Two rollers let the head of a jib crane run round its mast when someone pushes the load. This brief covers the roller body.

- **Track:** the outside of a plain S355 pipe, 355.6 mm across with a 12.7 mm wall. The wall bends under the roller, so the force should be spread along it.
- **Axis:** upright, 237.8 mm from the mast's axis, on a fixed 45 mm pin.
- **Bearings:** two 6309 ball bearings per roller, 45 × 100 × 25 mm, static rating 31.5 kN each. Their outer rings are 83 mm across inside and turn under the load. Each is sealed on its outer side, and grease arrives between the two through the pin.
- **Ends:** washers on the pin touch the inner rings only. There is 104 mm between them.
- **Load:** 27 kN on each roller, mostly standing still or turning slowly by hand.
- **Surroundings:** a dusty, unheated workshop.
- **Volume:** 400 a year.

The pin stands 237.8 mm from the mast's axis and the pipe's radius is 177.8 mm, so the roller is 120 mm across. That leaves a 10 mm wall round the bearings.

It is 103 mm long, which uses the space between the washers and keeps 1 mm of end play. With 2 mm chamfers, 99 mm of tread touches the pipe, so the wall sees 27 kN / 99 mm = 273 N per mm.

A bearing sits flush in each end and takes 13.5 kN, well under its 31.5 kN rating. The seats are bored to N7, because an outer ring that turns under load would creep in a loose one. Between them the bore is 88 mm. This forms a shoulder that touches only the outer rings and leaves a chamber for grease.

I turn it from C45 hollow bar, which saves drilling out the middle. The tread and one seat are cut in one chucking. The other seat is cut in soft jaws bored to the tread, so that all three run true.

The model, in FreeCAD:

```python
"""Roller."""

import FreeCAD as App
import Part
from FreeCAD import Vector

CHAMFER, LEAD_IN = 1, 3  # seats begin with a cone CHAMFER deep and LEAD_IN long
CAGE_H = 140
DECK_T = 12
CAGE_GAP = CAGE_H - 2 * DECK_T
ROLLER_D = 120
ROLLER_BORE = 88
ROLLER_EDGE = 2
BEARING_D = 100
BEARING_W = 25
ROLLER_FIT = 0.03  # interference: N7 round the outer rings, which turn under the load
THRUST_T = 6
END_PLAY = 1
ROLLER_H = CAGE_GAP - 2 * THRUST_T - END_PLAY

seat, end = (BEARING_D - ROLLER_FIT) / 2, ROLLER_H / 2
half = [
    (ROLLER_BORE / 2, end - BEARING_W),
    (seat, end - BEARING_W),
    (seat, end - LEAD_IN),
    (seat + CHAMFER, end),
    (ROLLER_D / 2 - ROLLER_EDGE, end),
    (ROLLER_D / 2, end - ROLLER_EDGE),
]
points = [Vector(x, 0, z) for x, z in half] + [Vector(x, 0, -z) for x, z in reversed(half)]
profile = Part.Face(Part.makePolygon(points + points[:1]))

result = profile.revolve(Vector(0, 0, 0), Vector(0, 0, 1), 360)
Part.show(result)
```
